This part carries the magnet ring of a brushless wheel motor on its shaft, and has to leave the space inside the ring for a brake. Measure from the ring's front end toward the rear. The ring is 29 mm long with a 72 mm bore, and runs 0.6 mm from the stator. The shaft has a shoulder at 7 mm and behind it a knurl, 14.05 mm in diameter, up to 13.5 mm. The fixed brake, 65 mm in diameter, begins at 13.5 mm and extends past the ring's rear end. In front, a fixed flange stands 2.5 mm ahead of the ring, and a fixed sleeve of 36 mm diameter reaches back to 5.5 mm. Peak torque is 10.5 N·m at up to 1,300 rpm, warm. 600 a year.

With a 0.6 mm air gap, the magnets must run true to the shaft. I turn the hub from 6061-T6 and cut the ring's seat and the bore in one chucking.

It is a thin drum with one web. The brake leaves little choice: the rim's inside is 67 mm in diameter, 1 mm clear of it all round, and its outside is 71.96 mm, a bonding fit in the ring. That makes a wall of about 2.5 mm, backed by the steel ring.

The web is 5.5 mm thick, from the shaft's shoulder to 1 mm short of the brake. Its 14 mm bore is pressed over the knurl, which carries the torque without a key.

A lip at the front, 2 mm high and 1.5 mm thick, stops the magnet ring while the adhesive sets. It stays 1 mm clear of the fixed flange.

The part in build123d (millimetres):

```python
"""Rotor hub. Z points to the front, and the magnet ring's front end lies at z = -37.5."""

import math
from build123d import *

STACK_L = 25
STACK_FRONT = -39.5
ROTOR_BORE = 72
ROTOR_WEB = (-50, -44.5)
HUB_BORE = 14


def polar(r, degrees, about=(0, 0)):
    return about[0] + r * math.cos(math.radians(degrees)), about[1] + r * math.sin(math.radians(degrees))


def heading(a, b):
    return math.degrees(math.atan2(b[1] - a[1], b[0] - a[0]))


def chamfered(profile):
    """A lathe profile of (radius, z) corners; a third number is that corner's chamfer."""
    points = []
    for before, corner, after in zip([profile[-1], *profile], profile, [*profile[1:], profile[0]]):
        here = corner[:2]
        points += [polar(corner[2], heading(here, other), here) for other in (before, after)] if len(corner) > 2 else [here]
    return points


def outline(points, plane=Plane.XY):
    """A closed outline; a third number is that corner's radius."""
    with BuildSketch(plane) as sketch:
        with BuildLine():
            Polyline(*[p[:2] for p in points], close=True)
        make_face()
        for x, y, radius in (p for p in points if len(p) > 2):
            fillet(sketch.vertices().sort_by_distance((x, y, 0))[0], radius)
    return sketch.sketch


def lathe_section(profile):
    return outline(chamfered(profile), Plane.XZ)


RING_FRONT, RING_BACK = STACK_FRONT + 2, STACK_FRONT - STACK_L - 2  # ends of the magnet ring
HUB_PROFILE = [(ROTOR_BORE / 2 - 2.5, RING_BACK), (ROTOR_BORE / 2 - 0.02, RING_BACK, 0.5), (ROTOR_BORE / 2 - 0.02, RING_FRONT),
               (ROTOR_BORE / 2 + 2, RING_FRONT), (ROTOR_BORE / 2 + 2, RING_FRONT + 1.5), (ROTOR_BORE / 2 - 2.5, RING_FRONT + 1.5),
               (ROTOR_BORE / 2 - 2.5, ROTOR_WEB[1]), (HUB_BORE / 2, ROTOR_WEB[1], 0.4), (HUB_BORE / 2, ROTOR_WEB[0]), (ROTOR_BORE / 2 - 2.5, ROTOR_WEB[0])]
profile = HUB_PROFILE

with BuildPart() as piece:
    revolve(lathe_section(profile), Axis.Z)

result = piece.part
```
